Lower half of a toy drone's slide-in battery pack. In mm: s back from the pack's front end, z up from its floor there.

- Tunnel: half width 12.7, floor z −0.2 at the front; 13.4 and −0.9 at its mouth, s 69.5.
- Below the tunnel floor, a trough runs from s 26.5, where it is 13.5 wide and goes down to z −3.4, to the mouth, where it is 14.4 wide and goes down to z −3.8. A fixed bar at its tail reaches from s 66.9 to 69.5; behind it all is open. Ahead of the bar, a 13.4 wide opening back from s 53.5 admits a finger from below.
- The pack must lock itself behind that bar and come out with one finger.
- Lid: joins permanently at z 10. A rib in it, at s 68.0 to 69.1, reaches down to z 0.2 and stops a rising latch short of the cell.
- Cell: 46 × 22 × 10, centred at s 44.8.
- Charger board: s 1.4 to 21.5, 21.6 wide, underside z 4.1, holes Ø2.2 at (19.1, −8.2) and (4.0, ±8.2).
- Contact blades enter in front at y ±2, z 7.6; a Micro-USB plug from the left at s 15.

The pack needs a lock and a handle, and I don't want a spring or a separate catch. So the tray is one ABS moulding with its latch built in. Walls are 1 mm, and the outside tapers like the tunnel with 0.2 mm of play a side.

A tongue 24 mm long, 12 wide and 1.7 thick hangs under the floor, and a window above lets it rise. Its hollow button drops about 1.1 mm behind the bar, and the sloping toe lifts it on the way in. Lifting the heel that far takes about 3.5 N and strains the ABS by only 0.6 %, so it can be used daily. Ribs brace the root. At the tail a 1.4 mm grip hangs down, so the finger that presses the button also pulls.

Three pins locate the charger board beside the cell, where the tabs can be soldered from above. Notches in the rim admit the contact blades and the plug.

The model, in build123d:

```python
"""Battery tray, in the drone's coordinates: x forward, y left, z up. The brief's s is 20.5 - x, and its z is the z here less 18."""

import math
from functools import cache
from build123d import *

WALL = 1.2  # body shells
THIN = 1.0  # arms, pod and battery
RIB = 1.1
SIDE_DRAFT = 0.7
DRAFT = 1.5
BOSS_DRAFT = 0.6
SHUT_DRAFT = 3  # edges of windows, where one half of the mould shuts on the other
COVE, THIN_COVE = WALL / 2, THIN / 2  # radius of inside corners
KEEL_Z = 8.7
BOARD_T = 1.0
PACK_X, PACK_HALF, PACK_Z, PACK_SEAM = (-50.6, 20.5), 12.5, (18, 30.5), 28
TUNNEL_DRAFT = 0.55
TUNNEL_PLAY = 0.2
LATCH_X = (-48, -24)
LATCH_HALF = 6
LATCH_Z = 14.7
LATCH_T = 1.7
LATCH_BUTTON, BUTTON_DROP, LATCH_RIBS = (-45.9, -35.5), 1.6, 11  # heel and toe; how far it hangs below the tongue; length of the ribs at the root
SCOOP_HALF = 7.2
GRIP_T = 1.4
CHARGE_BOARD, CHARGE_Z = (-1, 19.1, 10.8), 22.1
CHARGE_PIN_D = 2
USB_X = 5.5
CONTACT_Z = 25.6
MOUTH_HALF, SILL_Z = 3.4, CONTACT_Z - 1.8  # the notch for the blade socket's mouth; the tray is gated under its sill
CUT = Mode.SUBTRACT
ABOVE = [0, 0, 1]
BEHIND = [-1, 0, 0]


def slope(angle):
    return math.tan(math.radians(angle))


def both(half):
    """A whole outline from its left half, which runs from tail to nose."""
    return [(x, -y) for x, y in half] + half[::-1]


def oblong(x0, x1, y0, y1):
    return [(x0, y0), (x1, y0), (x1, y1), (x0, y1)]


def drawn_in(outline, by):
    """The outline with every side moved inward."""
    pairs = list(zip(outline, outline[1:] + outline[:1]))
    hand = math.copysign(1, sum(a[0] * b[1] - a[1] * b[0] for a, b in pairs))
    normals = [Vector(a[1] - b[1], b[0] - a[0]).normalized() * hand for a, b in pairs]
    moves = [(m + n) * (by / (1 + m.dot(n))) for m, n in zip(normals[-1:] + normals, normals)]
    return [(x + m.X, y + m.Y) for (x, y), m in zip(outline, moves)]


def faceted(rings):
    """A solid with flat faces through rings of corners."""
    sides = [[a[k - 1], a[k], b[k], b[k - 1]] for a, b in zip(rings, rings[1:]) for k in range(len(a))]
    return Solid(Shell([Face(Wire.make_polygon(corners)) for corners in (rings[0], rings[-1], *sides)])).fix()


def drafted(outline, z0, z1, draft, at=None, inset=0):
    """A prism from z0 to z1 that has the outline at height `at` and narrows upward by the draft, or downward if that is negative."""
    at = z0 if at is None else at
    return faceted([[(x, y, z) for x, y in drawn_in(outline, inset + (z - at) * slope(draft))] for z in (z0, z1)])


def across(side, half=60, skew=0):
    """A prism along Y with this outline in X and Z."""
    return faceted([[(x - skew * y, y, z) for x, z in side] for y in (-half, half)])


def under(line, skew=0, depth=60):
    return across([*line, (line[-1][0], -depth), (line[0][0], -depth)], skew=skew)


def over(line, skew=0):
    return under(line, skew, depth=-120)


def post(at, d, root, tip, draft=BOSS_DRAFT):
    """A round boss, d across at its tip, that thickens toward its root."""
    plane = Plane((at[0], at[1], root), z_dir=(0, 0, tip - root))
    return Solid.make_cone(d / 2 + abs(tip - root) * slope(draft), d / 2, abs(tip - root), plane)


def inside_corners(builder, longer=0):
    """The edges of that length or more at which the last feature has left two faces meeting in a sharp hollow."""
    new, normals, corners = set(builder.edges(Select.LAST)), {}, ShapeList()
    for face in builder.faces():
        for edge in (edge for edge in face.edges() if edge in new and edge.length >= longer):
            normal = face.normal_at(edge @ 0.5)
            if normal.cross(normals.setdefault(edge, normal)).dot(edge % 0.5) < -0.5:
                corners.append(edge)
    return corners


def blended(block, *ways):
    """The block with its edges rounded, except those of the faces that lie furthest these ways."""
    rims = [edge for way in ways for edge in block.faces().sort_by(Axis((0, 0, 0), way))[-1].edges()]
    return block.fillet(COVE, [edge for edge in block.edges() if edge not in rims])


def tunnel_at(x, grow=0):
    """Half width, floor and roof of the battery tunnel, which widens toward its mouth."""
    more = (PACK_X[1] - x) * slope(TUNNEL_DRAFT) + TUNNEL_PLAY + grow
    return PACK_HALF + more, PACK_Z[0] - more, PACK_Z[1] + more


def pack_plan():
    return both([(x, tunnel_at(x, -TUNNEL_PLAY)[0]) for x in PACK_X])


@cache
def pack_skin(inset):
    """It tapers like its tunnel."""
    plan = pack_plan()
    (_, z0, z1), (_, z2, z3) = (tunnel_at(x, -TUNNEL_PLAY - inset) for x in (-60, 30))
    body = drafted(plan, 10, PACK_SEAM, -SIDE_DRAFT, PACK_SEAM, inset) + drafted(plan, PACK_SEAM, 35, DRAFT, inset=inset)
    return body & across([(-60, z0), (30, z2), (30, z3), (-60, z1)])


def pack_notches():
    """For the blade socket's mouth and for a Micro-USB B plug."""
    board = CHARGE_Z + BOARD_T
    return [drafted(oblong(PACK_X[1] - 2, PACK_X[1] + 2, -MOUTH_HALF, MOUTH_HALF), SILL_Z, PACK_SEAM + 1, -SHUT_DRAFT),
            drafted(oblong(USB_X - 4.3, USB_X + 4.3, PACK_HALF - 2, PACK_HALF + 2), board - 0.4, PACK_SEAM + 1, -SHUT_DRAFT)]


def latch_button(inset):
    """Its heel is the catch, its long toe the lead-in."""
    (heel, toe), low = LATCH_BUTTON, LATCH_Z - BUTTON_DROP
    side = [(heel - 1, low), (toe - 4.5, low), (toe + 4.5, low + 2 * BUTTON_DROP), (toe + 4.5, 25), (heel - 1, 25)]
    return drafted(oblong(heel, toe + 1, 0.3 - LATCH_HALF, LATCH_HALF - 0.3), low - 1, LATCH_Z + LATCH_T - 0.1 + inset, -SIDE_DRAFT, low, inset) & across(drawn_in(side, inset))


def latch_room():
    """The window in the floor into which the tongue rises."""
    return drafted(oblong(LATCH_X[0] - 0.9, LATCH_X[1], -LATCH_HALF - 1, LATCH_HALF + 1), LATCH_Z + LATCH_T, PACK_Z[0] + 2, -SIDE_DRAFT)


def charge_pins():
    return [(x, s * (CHARGE_BOARD[2] - 2.6)) for x, s in ((CHARGE_BOARD[0] + 2.4, -1), (CHARGE_BOARD[1] - 2.6, -1), (CHARGE_BOARD[1] - 2.6, 1))]


tail, floor = PACK_X[0], tunnel_at(PACK_X[0], -TUNNEL_PLAY)[1]
with BuildPart() as tray:
    add(blended(pack_skin(0) & drafted(oblong(-60, 30, -20, 20), 0, PACK_SEAM, 0), BEHIND, ABOVE))  # its edges clear the tunnel's round corners
    add(pack_skin(THIN), mode=CUT)
    fillet(inside_corners(tray), THIN_COVE)
    add([latch_room(), *pack_notches()], mode=CUT)
    # the grip, which reaches down to the drone's underside; a finger from below hooks it while it presses the button
    add(drafted(oblong(tail + 0.15, tail + 0.15 + GRIP_T, 0.4 - SCOOP_HALF, SCOOP_HALF - 0.4), KEEL_Z, floor + 0.5, -SIDE_DRAFT, floor))
    # latch: a tongue under the floor, with a ribbed root and a hollow button
    tip, root = LATCH_X
    add(drafted(oblong(tip, root + LATCH_T, -LATCH_HALF, LATCH_HALF), LATCH_Z, PACK_Z[0] + 0.2, -SIDE_DRAFT) - latch_room())
    for y in (RIB / 2 - LATCH_HALF + 0.2, 0, LATCH_HALF - 0.2 - RIB / 2):
        add(drafted(oblong(root + 1, root + LATCH_RIBS + 3, y - RIB / 2, y + RIB / 2), LATCH_Z, PACK_Z[0] + 0.2, -SIDE_DRAFT) & over([(root, LATCH_Z), (root + 3, LATCH_Z), (root + LATCH_RIBS + 3, PACK_Z[0])]))
    add(latch_button(0))
    add(latch_button(WALL), mode=CUT)
    # pins and rests for the charge board
    for x, y in charge_pins():
        add([post((x, y), CHARGE_PIN_D + 1, PACK_Z[0] + 0.3, CHARGE_Z), post((x, y), CHARGE_PIN_D, CHARGE_Z, CHARGE_Z + BOARD_T + 0.2),
             post((x, y), CHARGE_PIN_D - 0.8, CHARGE_Z + BOARD_T + 0.2, CHARGE_Z + BOARD_T + 0.9, 29)])

result = tray.part
```
